In a plasma torch this part brings 10 kV from a cable to the electrode and holds the electrode in place. It sits in a PTFE insulator.

Datum: the insulator's front face; forward is positive.
- The insulator has a 6.8 bore, 70 long. It may be cross-drilled.
- Live metal must stay at least 35 mm inside its rear face.
- The cable ends in a sprung 4 mm plug, 15 long, which comes from behind.
- Air leaves the front face through a 3 mm hole, 6.4 off the axis.
- A ring 6 thick with an 8.1 bore begins at +10. Its air holes start 7.8 from the axis.
- The electrode, with an M8 thread 12 deep, clamps the ring. It is tightened to 3 N m, and the PTFE must not carry this torque.
- Electrode temperature is about 300 °C; current 0.45 A.
- 500 a year.

Plug, insulator, ring and electrode lie on one axis, so the post is a turned part: stem, collar, head and M8 stud, 56 mm long, in stainless steel 304. Copper would lead the electrode's 300 °C back into the stem, and PTFE stands only 260 °C; 304 conducts heat over 20 times worse and still loses less than 1 mW at 0.45 A. Test it at full power: the stem must stay below 260 °C at the insulator's front face. It is live at 10 kV, so put temperature paint that turns at 260 °C on the collar beforehand, and look at it only with the mains unplugged and the torch cold: it must not have turned.

The 6.88 mm stem presses into the bore and ends 40 mm inside the insulator's rear face. A 4 mm hole in it takes the plug. PTFE creeps when warm, so a press fit alone would loosen; a 4 mm cross hole, 5 mm behind the front face, takes a pin.

The 9.5 mm collar just clears the air hole, whose edge is 4.9 mm from the axis, and holds the head 3 mm off the face so that air gets out. The head is 14 mm across and leaves the ring's holes open.

Two flats 11 mm apart on the head take a second spanner while the electrode is turned. At 3 N m the stud's core sees 16 × 3,000/(π × 6.47³) = 56 MPa of shear. Copper softened at 300 °C yields in shear at about 40 MPa, so a copper stud could be twisted out of shape; 304 yields at 0.58 × 205 = 119 MPa and holds. The stud reaches 10 mm past the ring.

CAD program (FreeCAD, mm):

```python
"""Conductor post, stainless steel 304. Pressed into the insulator and pinned; the cable's bullet plug goes into its rear end.

A second spanner holds it by the flats of its head while the electrode is turned, so that the insulator carries no torque.

z runs forward from the torch's rear face; the insulator's front face, the brief's datum, lies at z = 180."""

import FreeCAD as App
import Part
from FreeCAD import Vector

UP = Vector(0, 0, 1)
LEFT = Vector(-1, 0, 0)
SIDES = (1, -1)
SPIGOT_END = 180
CONDUCTOR_Z, CONDUCTOR_BORE, CONDUCTOR_PRESS, CONDUCTOR_COLLAR_D = 150, 6.8, 0.08, 9.5
CONDUCTOR_HEAD_Z, CONDUCTOR_HEAD_D, CONDUCTOR_FLATS = 183, 14, 11
BULLET_D = 4
BULLET_L = 15
CROSS_PIN_D = 4
CROSS_PIN_Z = 175
SWIRL_Z = 190
SWIRL_T = 6
ELECTRODE_THREAD = 8
ELECTRODE_STUD = 10


def drill(d, start, way, depth):
    """A hole, or a boss, from start along way."""
    return Part.makeCylinder(d / 2, depth, start, way)


def blind_hole(d, start, way, depth):
    """A hole that ends in the drill's point."""
    point = Part.makeCone(d / 2, 0, 0.3 * d, start + way * depth, way)
    return drill(d, start, way, depth).fuse(point)


def slab(w, h, z0, z1, at=(0, 0)):
    """A block or pocket, w along x and h along y."""
    return Part.makeBox(w, h, z1 - z0, Vector(at[0] - w / 2, at[1] - h / 2, z0))


def turned(*corners):
    """Half a section through the z axis, from (diameter, z) corners."""
    points = [Vector(d / 2, 0, z) for d, z in corners]
    return Part.Face(Part.makePolygon(points + points[:1]))


stem, end = CONDUCTOR_BORE + CONDUCTOR_PRESS, SWIRL_Z + SWIRL_T + ELECTRODE_STUD
section = turned((0, CONDUCTOR_Z), (stem - 1, CONDUCTOR_Z), (stem, CONDUCTOR_Z + 1.5), (stem, SPIGOT_END), (CONDUCTOR_COLLAR_D, SPIGOT_END),
                 (CONDUCTOR_COLLAR_D, CONDUCTOR_HEAD_Z), (CONDUCTOR_HEAD_D, CONDUCTOR_HEAD_Z), (CONDUCTOR_HEAD_D, SWIRL_Z),
                 (ELECTRODE_THREAD, SWIRL_Z), (ELECTRODE_THREAD, end - 1), (ELECTRODE_THREAD - 2, end), (0, end))
post = section.revolve(Vector(0, 0, 0), UP, 360)
for s in SIDES:
    post = post.cut(slab(2, CONDUCTOR_HEAD_D, CONDUCTOR_HEAD_Z, SWIRL_Z, (s * (CONDUCTOR_FLATS / 2 + 1), 0)))
post = post.cut(blind_hole(BULLET_D, Vector(0, 0, CONDUCTOR_Z), UP, BULLET_L))
post = post.cut(drill(CROSS_PIN_D, Vector(stem, 0, CROSS_PIN_Z), LEFT, 2 * stem))

result = post
Part.show(result)
```
